A small gantry mast has two uprights, each 20 x 20 mm, which need joining at their feet. One such joining piece is needed a year.

With y measured from the front upright's centre, the rear one stands at y = 100. Each has an M5 thread in its middle, 16 mm deep, open downward. On the left side, 10 mm below the uprights' ends, the lower bearing block of a lift screw is fixed by two M5 screws at y = 17 and 28, whose places are adjusted to line up the screw.

When the lift runs on to its lower stop, the block pushes down with up to 235 N, about 18 mm to the left of the uprights' middle. The mast passes over a crate whose rim lies 40 mm below the uprights' ends; keep at least 15 mm clear of it. The room is dry.

The bearing block has to shift until the lift screw runs true, which a slot allows and drilled threads don't. A 120 mm length of 20 x 20 slotted profile, 6063-T6, puts a slot at just the right height, 10 mm below the uprights, and leaves 20 mm to the crate's rim.

Two cross holes, 100 mm apart, take M5 screws up into the uprights. Their heads sink 6 mm, to the slot's floor, so nothing stands out towards the crate, and an M5 x 25 has 11 mm of thread.

The 235 N stop load acts about 22 mm from the front upright: 235 x 22.5 x 77.5 / 100 = 4.1 N m, or 5 to 6 MPa in bending. It also acts about 18 mm to the left of the profile's middle, and twists it with 235 x 18 / 1000 = 4.2 N m. The profile's 8 mm square core alone would take that at 4230 / (0.208 x 8 x 8 x 8) = 40 MPa in shear, and 6063-T6 yields at about 100. Strength doesn't set the section; the slot and the uprights' width do.

The part in build123d (millimetres):

```python
"""Mast tie. The front upright's centre, y = 0 in the brief, is at y = -430 here; x and z start from the profile's middle, so the uprights end at z = 10."""

from build123d import *

UP = Vector(0, 0, 1)
DOWN = Vector(0, 0, -1)
RIGHT = Vector(1, 0, 0)
BACK = Vector(0, 1, 0)
PITCH = {2: 0.4, 2.5: 0.45, 3: 0.5, 4: 0.7, 5: 0.8, 6: 1.0}
CLEAR = {2.5: 2.9, 3: 3.4, 4: 4.5, 5: 5.5, 6: 6.6}
COUNTERBORE = {3: 6.5, 4: 8, 5: 10}
CELL, SLOT_W, LIP, CAVITY_W, CAVITY_D, SLOT_D, SLOT_FLOOR, CORE_D = 20, 6.2, 1.8, 11, 3.4, 6, 5.8, 4.2
END_TAP = 16
MAST_YS = (-430, -330)
MACHINED = []


def facing(x, y, z, normal=UP, across=None):
    """A plane at a point. Holes go into it, against its normal; across is its x."""
    return Plane((x, y, z), x_dir=across or (BACK if abs(normal.X) > 0.9 else RIGHT), z_dir=normal)


def spots(plane, points):
    return [plane.location * Pos(*point) for point in points]


def post(plane, d, h, points=((0, 0),), mode=Mode.ADD):
    """Round bosses standing on a plane; a negative height goes into it."""
    with Locations(*spots(plane, points)):
        Cylinder(d / 2, abs(h), align=(Align.CENTER, Align.CENTER, Align.MIN if h > 0 else Align.MAX), mode=mode)


def pocket(plane, d, depth, points=((0, 0),)):
    post(plane, d, -depth, points, Mode.SUBTRACT)


def drilled(plane, d, depth, points=((0, 0),), **more):
    pocket(plane, more.get("ream", d), depth, points)
    MACHINED.extend(dict(at=spot.position, along=-plane.z_dir, d=d, depth=depth, **more) for spot in spots(plane, points))


def tapped(plane, m, depth, points=((0, 0),), through=False):
    """Metric threads at their major diameter; a blind one has three pitches of core hole below it."""
    pocket(plane, m, depth, points)
    drilled(plane, round(m - PITCH[m], 2), depth + (0 if through else 3 * PITCH[m]), points, tap=m, tap_depth=depth, through=through)


def counterbored(plane, m, depth, sink, points=((0, 0),)):
    drilled(plane, COUNTERBORE[m], sink, points, flat=True)
    drilled(plane, CLEAR[m], depth, points, through=True)


def outline(points, r=0):
    """A polygon, its corners rounded."""
    with BuildSketch() as sketch:
        with BuildLine():
            Polyline(*points, close=True)
        make_face()
        if r:
            fillet(sketch.vertices(), r)
    return sketch.sketch if sketch.sketch.faces()[0].normal_at().Z > 0 else outline(points[::-1], r)


def slab(plane, sketch, thickness, mode=Mode.ADD):
    extrude(plane * sketch, amount=thickness, dir=plane.z_dir, mode=mode)


def profile_section(w, h):
    """Outline and voids of a slotted profile, as points."""
    half_slot = [(SLOT_W / 2, 0), (SLOT_W / 2, LIP), (CAVITY_W / 2, LIP), (CAVITY_W / 2, CAVITY_D), (SLOT_FLOOR / 2, SLOT_D)]
    slot = [(-u, v) for u, v in half_slot] + half_slot[::-1]
    middles = lambda size: [CELL * k - (size - CELL) / 2 for k in range(size // CELL)]
    edge = []
    for (c, s), wide, out in zip(((1, 0), (0, 1), (-1, 0), (0, -1)), (w, h, w, h), (h, w, h, w)):
        side = [(1 - wide / 2, 0), *((m + u, v) for m in middles(wide) for u, v in slot), (wide / 2 - 1, 0)]
        edge += [(c * u - s * (v - out / 2), s * u + c * (v - out / 2)) for u, v in side]
    if w == h:
        quarter = [(18.2, 2.7), (16.2, 2.7), (12.9, 6), (6, 6), (6, 12.9), (2.7, 16.2), (2.7, 18.2)] * (w > CELL)
    else:
        quarter = [(6, 2.9), (2.7, 6.2), (2.7, 8.2)] if w > h else [(8.2, 2.7), (6.2, 2.7), (2.9, 6)]
    upper = quarter + [(-u, v) for u, v in quarter[::-1]]
    return edge, upper + [(u, -v) for u, v in upper[::-1]], [(u, v) for u in middles(w) for v in middles(h)]


def profile(axis, w, h, start, end, taps=(0, 0)):
    """A length of profile along an axis; taps: M5 in the cores at its start and at its end."""
    plane = {"X": Plane.YZ, "Y": Plane.ZX, "Z": Plane.XY}[axis]
    edge, void, cores = profile_section(w, h)
    section = outline(edge) - outline(void) if void else outline(edge)
    slab(plane.offset(start), section, end - start)
    pocket(plane.offset(end), CORE_D, end - start, cores)
    for tap, face in zip(taps, (-plane.offset(start), plane.offset(end))):
        if tap:
            tapped(face, 5, END_TAP, cores)


def cross_hole(x, y, z, normal, through=CELL, sink=SLOT_D, both=False):
    """For an M5 screw that sinks into a slot at that point; both: counterbored from either side."""
    counterbored(facing(x, y, z, normal), 5, through, sink)
    if both:
        drilled(facing(*(Vector(x, y, z) - normal * through), -normal), COUNTERBORE[5], sink, flat=True)


with BuildPart() as piece:
    profile("Y", 20, 20, MAST_YS[0] - 10, MAST_YS[1] + 10)
    for y in MAST_YS:
        cross_hole(0, y, -10, DOWN)

result = piece.part
```
